- One of two plates that hang a 1.4 kg lidar scanner under a drone's carrier sheet, one on each flank. Heights are down from the sheet's underside.
- Scanner: a flat flank with two M4 holes, 8 mm deep, one above the other at 35 and 67.
- Sheet: two M3 screws come down through it, 5.5 mm out from the flank and 18 mm to either side of the M4 holes' line.
- Room on the flank: a cover begins 28 mm ahead of that line, and a push button 93 mm down.
- Load: half the scanner at 3 g, about 21 N, with a quarter of that sideways. The scanner must not wobble on the sheet.
- Rain; 80 a year.

At 21 N strength is no question, but a loose or springy bracket would spoil the scan. I mill plate and top bar from one piece of 6061, so that there is no joint between them.

The plate is 52 x 76 mm and 4 thick. M4 x 10 screws then reach 6 mm into the scanner's 8 mm holes. Along the top runs a bar 11 mm wide and 13 high, whose middle lies under the sheet's screws. It gives them 9 mm of tapped depth and a broad seat against the sheet.

Two upright slots, 14 x 48 mm, lighten the plate and leave a 12 mm strip for the scanner's screws. A third slot goes through the bar between its own screws. The outline, steps and slots are cut in one set-up, and the back is then faced flat.

CAD program (OpenSCAD, mm):

```openscad
// Side plate. Its face against the scanner on z = 0, its top edge on y = 0.

$fn = 96;
eps = 0.01;

screw_clear = 4.5;  // clearance hole, M4
side_plate_l = 52;
side_plate_h = 76;
side_plate_t = 4;
side_plate_r = 8;
side_bar = [11, 13];
side_bar_screw_y = 18;
side_bar_screw_d = 3;
side_bar_deep = 9;
side_window = [14, 48];
side_window_y = 13;
scanner_screws = [[0, -35], [0, -67]];
bar_window = [26, 8.5];  // between the screws of the bar
sides = [1, -1];  // right, left

// Slot along x, centred, size = [overall length, width]
module slot(size) {
    hull()
        for (side = sides)
            translate([side * (size[0] - size[1]) / 2, 0])
                circle(d = size[1]);
}

// Plate with its two lower corners rounded
module outline() {
    hull() {
        translate([-side_plate_l / 2, -side_bar[1]])
            square([side_plate_l, side_bar[1]]);
        for (side = sides)
            translate([side * (side_plate_l / 2 - side_plate_r), -side_plate_h + side_plate_r])
                circle(r = side_plate_r);
    }
}

module plate() {
    difference() {
        union() {
            linear_extrude(side_plate_t)
                difference() {
                    outline();
                    for (side = sides)
                        translate([side * side_window_y, -(side_plate_h + side_bar[1]) / 2])
                            rotate(90)
                                slot([side_window[1], side_window[0]]);
                }
            translate([-side_plate_l / 2, -side_bar[1], 0])
                cube([side_plate_l, side_bar[1], side_bar[0]]);
        }

        translate([0, -side_bar[1] / 2, -eps])
            linear_extrude(side_bar[0] + 2 * eps)
                slot(bar_window);

        for (p = scanner_screws)
            translate([p[0], p[1], -eps])
                cylinder(d = screw_clear, h = side_plate_t + 2 * eps);

        for (side = sides)
            translate([side * side_bar_screw_y, eps, side_bar[0] / 2])
                rotate([90, 0, 0])
                    cylinder(d = side_bar_screw_d, h = side_bar_deep + eps);
    }
}

plate();
```
